Behind a small door in a robot's right side we need a panel for three controls: the battery isolator, a fuse holder and a brake release switch. All three fit 22 mm panel holes.

Distances are from the robot's centreline, floor and wheel axle. The door opening runs from 121 to 244 mm ahead of the axle and from 65 to 204 mm up; its upper front corner is cut off. The cover's inner face is 368.5 mm out, and the frame's web 275 mm out. A cable window in the web, 214 mm ahead and 100 mm up, has a grommet 85 mm across that stands 2 mm out. The frame's floor is 31 mm up, with M5 threads 344 mm out, at 148 and 236 mm ahead.

Knobs stand 30 mm in front of the panel's face, and bodies reach 45 mm behind it. The isolator's body is 48 mm square. The cover slides off lengthwise past the knobs. It goes forward, and the door's lower hinge, 130 mm ahead and up to 73 mm high, stands 8 mm in from its inner face. A hand presses with 30 N. We make 200 robots a year.

Depth comes first. Between cover and web there are 93.5 mm, and the controls need 75. With the panel's face 326 mm out, the knobs clear the sliding cover by about 12 mm, and the release knob clears the hinge on it by 4.5 mm. The bodies clear the web by 6 mm and its grommet by 4 mm.

The panel is a single L in 2 mm DC01, laser-cut and folded once, 104 mm wide and 170 mm high. The foot points outward, toward the door. Its two screws then lie in front of the panel, where a driver comes straight down past the knobs; behind it the bodies would be in the way.

The isolator sits at the upper left, 136 mm above the frame's floor. The fuse is 44 mm beside it, which clears the 48 mm body, and the release switch is 84 mm below. The three holes are 22.3 mm.

A 30 N push on the isolator puts 4.1 Nm into the fold, or about 59 MPa. The panel gives by about 2 mm.

The model, in CadQuery:

```python
"""Service panel. X is forward, Y left and Z up, from the panel's middle (192 ahead of the axle), its face (326 out) and the frame's floor (31 up)."""

import cadquery as cq

CLEAR = {3: 3.4, 4: 4.5, 5: 5.5, 6: 6.6, 8: 9, 10: 11, 12: 13.5}  # clearance holes
BUTTON_HOLE = 22.3
PANEL_W = 104
PANEL_H = 170
PANEL_T = 2
PANEL_SCREWS = ((-44, -18), (44, -18))
ISOLATOR_AT, FUSE_AT, RELEASE_AT = (-20, 136), (24, 128), (-20, 52)

panel = (
    cq.Workplane("YZ")
    .moveTo(-27, 0)
    .lineTo(-PANEL_T, 0)
    .tangentArcPoint((PANEL_T, 2 * PANEL_T), relative=False)
    .lineTo(PANEL_T, PANEL_H)
    .lineTo(0, PANEL_H)
    .lineTo(0, 2 * PANEL_T)
    .tangentArcPoint((-PANEL_T, PANEL_T), relative=False)
    .lineTo(-27, PANEL_T)
    .close()
    .extrude(PANEL_W / 2, both=True)
)
panel = panel.cut(
    cq.Workplane("XY").pushPoints(PANEL_SCREWS).circle(CLEAR[5] / 2).extrude(PANEL_T)
)
panel = panel.cut(
    cq.Workplane("XZ")
    .pushPoints([ISOLATOR_AT, FUSE_AT, RELEASE_AT])
    .circle(BUTTON_HOLE / 2)
    .extrude(PANEL_T, both=True)
)

result = panel
```
